Please design the plate that carries the upper nut of a robot's vertical ball screw.

Datum: screw axis, z = 0 on the frame's milled rim. The rim starts 39.9 mm from the axis round the arm's nose. M4 bosses stand at (16, −41), (16, 41) and (46, 45); the first two hold Ø6 hollow dowels, 4 mm proud. The nut's fixed ring has a Ø64 × 6 flange with six holes for M4 on Ø56, and sits at z = 6. Its Ø32 turning nose points down through the plate.

The lift motor's plate has a land at z = 4.5 with M4 threads at (60.5, 13) and (60.5, 29). It shifts ±1.5 mm along 18° to tension the belt, and must be screwed to yours, so that both go in as one unit. The cover's inside is at radius 41.9 round the nose and at y = ±46.7 beside the first two bosses, with screw channels of radius 8.8 about (29, 47) and (29, −47). The screw pushes with up to 450 N. 600 a year.

The nut must stand square and in place, so this plate is milled from 6061. Its seat and dowel holes are cut in one set-up.

It is 8 mm thick. The nut's flange sits in a Ø64 recess 2 mm deep, which centres it and leaves 6 mm for the M4 threads below. A Ø44 bore clears the turning nose by 6 mm.

The disc has a radius of 41 mm. That reaches just over the inner edge of the rim and still clears the cover by 0.9 mm. Small lobes surround the three frame screws, and an R9.5 notch lets the cover's channel at y = 47 pass. The one at y = −47 clears the plate's edge by 0.6 mm.

A tongue 30 mm wide reaches to x = 67.5 over the motor's plate. It is milled from below to start at z = 4.5, held to ±0.02, so tightening its screws neither bends it nor tilts the nut. That leaves it 3.5 mm thick. Its two holes are slots along 18°, which let the motor's plate move for the belt.

CAD program (build123d, mm):

```python
"""Nut plate. Lies on the frame's milled rim, all round the nose and on three bosses."""

import math
from build123d import *

OUTER_LENGTH = 175
FIT, LEAD_IN = 0.02, 0.5  # play of a pilot on its diameter; chamfer at its mouth
CLEAR = {2.5: 2.9, 3: 3.4, 4: 4.5, 5: 5.5, 6: 6.6, 8: 9}
FLUTE_XS = (-146, -5)
FLUTE_Y = 47
NUT_BOSSES = [(-159, -41), (-159, 41), (-129, 45)]
NUT_DOWELS = NUT_BOSSES[:2]
SLEEVE_D = 6
NUT_FLANGE_D = 64
NUT_PCD = 56
NUT_SCREWS = 6
NUT_PLATE_T, NUT_PLATE_R, NUT_PLATE_RECESS, NUT_PLATE_BORE, NUT_PLATE_LOBE, NUT_PLATE_NOTCH = 8, 41, 2, 44, 4.7, 9.5
TONGUE_END, TONGUE_YS, TONGUE_R, TONGUE_ROOM_AT, TONGUE_ROOM_D, TONGUE_SCREWS = -107.5, (6, 36), 5, (-114, 18), 44, [(-114.5, 13), (-114.5, 29)]
LAND_Z = 4.5
LIFT_ANGLE = 18
PLATE_TRAVEL = 3


def polar(r, degrees, about=(0, 0)):
    return about[0] + r * math.cos(math.radians(degrees)), about[1] + r * math.sin(math.radians(degrees))


def ring(pcd, angles, about=(0, 0)):
    """Places on a bolt circle."""
    return [polar(pcd / 2, a, about) for a in angles]


def spaced(count, first=0):
    return [first + 360 * i / count for i in range(count)]


QUILL = (-OUTER_LENGTH, 0)


def turned(profile):
    """The solid of a half section, (radius, height), about Z."""
    with BuildPart() as body:
        with BuildSketch(Plane.XZ):
            Polygon(*profile, align=None)
        revolve(axis=Axis.Z)
    return body.part


class Seat(BasePartObject):
    """A flat-bottomed bore with a lead-in at its mouth."""

    def __init__(self, d, depth):
        r = d / 2
        super().__init__(turned([(0, 0), (r + LEAD_IN, 0), (r, -LEAD_IN), (r, -depth), (0, -depth)]), mode=Mode.SUBTRACT)


class Drilled(BasePartObject):
    """A plain hole from the face down, with a counterbore and a broken edge if these are given."""

    def __init__(self, d, depth, sink_d=0, sink=0, broken=0):
        mouth = [(sink_d / 2, 0), (sink_d / 2, -sink), (d / 2, -sink)] if sink else [(d / 2, 0)]
        if broken:
            mouth[:1] = [(mouth[0][0] + broken, 0), (mouth[0][0], -broken)]
        super().__init__(turned([(0, 0), *mouth, (d / 2, -depth), (0, -depth)]), mode=Mode.SUBTRACT)


def above(points, z):
    """Places on a face that looks up."""
    return [Location((x, y, z)) for x, y in points]


def below(points, z):
    """Places on a face that looks down."""
    return [Location((x, y, z), (180, 0, 0)) for x, y in points]


def arcs(points, z):
    """A flat face inside a closed chain of three-point arcs; a middle point of None gives a line."""
    at = lambda p: Vector(*tuple(p)[:2], z)
    spans = [(points[i], points[i + 1], points[(i + 2) % len(points)]) for i in range(0, len(points), 2)]
    return Face(Wire([Edge.make_line(at(a), at(b)) if m is None else Edge.make_three_point_arc(at(a), at(m), at(b)) for a, m, b in spans]))


def wrapped(circles):
    """The outline that is stretched round circles (centre, radius), which are given anticlockwise."""
    normals = [math.degrees(math.atan2(b[1] - a[1], b[0] - a[0]) - math.acos((r - s) / math.dist(a, b))) for (a, r), (b, s) in zip(circles, circles[1:] + circles[:1])]
    spans = zip(circles, normals[-1:] + normals, normals)
    return arcs([p for (centre, r), a, b in spans for p in (*ring(2 * r, (a, a + (b - a) % 360 / 2, b), centre), None)], 0)


def is_corner(vertex, edges):
    ways = [e % t for e in edges for t in (0, 1) if (e @ t - Vector(vertex)).length < 1e-4]
    return abs(ways[0].dot(ways[1])) < 0.999


NUT_HOLES = ring(NUT_PCD, spaced(NUT_SCREWS, 30))


def from_quill(points):
    return [(x - QUILL[0], y) for x, y in points]


NUT_PLATE_SCREWS, TONGUE_SLOTS, (TONGUE_ROOM,) = map(from_quill, (NUT_BOSSES, TONGUE_SCREWS, [TONGUE_ROOM_AT]))


def nut_plate_outline():
    """Round the nut and the three screws, with a notch for the cover's flute and the tongue for the lift plate."""
    disc, lobes = ((0, 0), NUT_PLATE_R), [(p, NUT_PLATE_LOBE) for p in NUT_PLATE_SCREWS]
    with BuildSketch() as plan:
        add(wrapped([disc, lobes[0], disc, lobes[2], lobes[1]]))
        with Locations((FLUTE_XS[0] - QUILL[0], FLUTE_Y)):
            Circle(NUT_PLATE_NOTCH, mode=Mode.SUBTRACT)
        fillet(plan.vertices().filter_by(lambda v: is_corner(v, plan.edges())), 2)
        with Locations((0, TONGUE_YS[0])):
            Rectangle(TONGUE_END - QUILL[0], TONGUE_YS[1] - TONGUE_YS[0], align=Align.MIN)
        fillet(plan.vertices().filter_by(lambda v: is_corner(v, plan.edges())), TONGUE_R)
    return plan.sketch


with BuildPart() as plate:
    with BuildSketch():
        add(nut_plate_outline())
        with Locations(TONGUE_SLOTS):
            SlotCenterToCenter(PLATE_TRAVEL, CLEAR[4], LIFT_ANGLE, mode=Mode.SUBTRACT)
    extrude(amount=NUT_PLATE_T)
    with Locations(below([TONGUE_ROOM], 0)):
        Drilled(TONGUE_ROOM_D, LAND_Z)
    with Locations((0, 0, NUT_PLATE_T)):
        Seat(NUT_FLANGE_D, NUT_PLATE_RECESS)
        Drilled(NUT_PLATE_BORE, NUT_PLATE_T)
    for places, d in ((NUT_HOLES, 4), (NUT_PLATE_SCREWS, CLEAR[4]), (NUT_PLATE_SCREWS[:len(NUT_DOWELS)], SLEEVE_D + FIT)):
        with Locations(above(places, NUT_PLATE_T)):
            Drilled(d, NUT_PLATE_T)

result = plate.part
```
